When a tracked robot climbs stairs, a step's edge can push the rubber track up between two tyres, and this piece has to stop it. It hangs from the flat underside of a bracket arm 33 mm wide, which has two 6.6 mm holes on its centre line, 20 mm inboard and 10 mm outboard of the track's middle. Measured from that underside, the tyres are 115 mm in radius with axes 147 mm ahead and behind and 20 mm up, the track's inner face runs 92 mm below, and steel track guides pass 46 mm to either side of the track's middle. The guides' steel rivets have heads 14 mm across, which stand 1.5 mm proud of the track's inner face, 33 mm to either side of its middle. The track can wander 3 mm sideways. One edge may press with 640 N while the track slides past, wet and gritty. The yearly need is 240.

The track must slide over this piece under load, so I make it of acetal, which runs dry against the belt. It is milled from block, as 240 a year of so plain a shape need no mould.

The section is a wedge, 33 mm wide at the bracket and 72 mm at the foot. It fills the space that opens downward between the tyres and still clears them by 14 mm. At 53 mm high it ends 39 mm above the track, so it touches only when an edge pushes the belt in.

It is 66 mm long across the track, which leaves 13 mm to the guides on each side. But the rivet heads reach in to 26 mm from the track's middle, and to 23 mm when it wanders, so they would strike the last 7 to 10 mm of a plain foot at each end and score it. Each end of the sliding face is therefore milled back 11 mm long and 3 mm deep, which leaves 44 mm to slide on and clears the heads by 1 mm sideways and 1.5 mm in height. The long edges are rounded by 2 mm to spare the belt. Two M6 threads, 18 mm deep, take screws from above, so nothing stands out of the sliding face.

CAD program (CadQuery, mm):

```python
"""Skid. Keeps a stair's edge from pushing the track in between two tyres.

y points up, from the bracket arm's underside; z points outboard, from the skid's inboard end, so the track's middle is at z = 33.
WHEEL_Y (the track's middle) and SKID_Y (the inboard end) count from the robot's middle, SKID_SCREW_YS from the hull's side at HULL_HALF.
"""

import cadquery as cq

HULL_HALF = 200
SKID_H = 53
SKID_TOP_W = 33
SKID_FOOT_W = 72
SKID_L = 66
SKID_RELIEF_L = 11
SKID_RELIEF_H = 3
SKID_SCREW_YS = (38, 68)
WHEEL_Y = 258
SKID_Y = WHEEL_Y - SKID_L / 2
COARSE = {3: 0.5, 4: 0.7, 5: 0.8, 6: 1, 8: 1.25, 10: 1.5, 12: 1.75}


def tapped(body, points, size, depth, run_out=3):
    """Blind threads at their major diameter, with the tap drill run_out pitches deeper."""
    drill = round(size - COARSE[size] + 0.01, 1)
    return (
        body.copyWorkplane(cq.Workplane("XZ"))
        .pushPoints(points)
        .circle(size / 2)
        .cutBlind(depth)
        .pushPoints(points)
        .circle(drill / 2)
        .cutBlind(depth + run_out * COARSE[size])
    )


profile = (
    cq.Sketch()
    .polygon([
        (-SKID_FOOT_W / 2, -SKID_H),
        (SKID_FOOT_W / 2, -SKID_H),
        (SKID_TOP_W / 2, 0),
        (-SKID_TOP_W / 2, 0),
        (-SKID_FOOT_W / 2, -SKID_H),
    ])
    .vertices()
    .fillet(2)
)
skid = cq.Workplane("XY").placeSketch(profile).extrude(SKID_L)

# Both ends of the sliding face clear the heads of the track guides' rivets
relief = cq.Workplane("XY").box(SKID_FOOT_W, SKID_RELIEF_H, SKID_RELIEF_L, centered=(True, False, False))
for start in (0, SKID_L - SKID_RELIEF_L):
    skid = skid.cut(relief.translate((0, -SKID_H, start)))

skid = tapped(skid, [(0, y + HULL_HALF - SKID_Y) for y in SKID_SCREW_YS], 6, 18)

result = skid
```
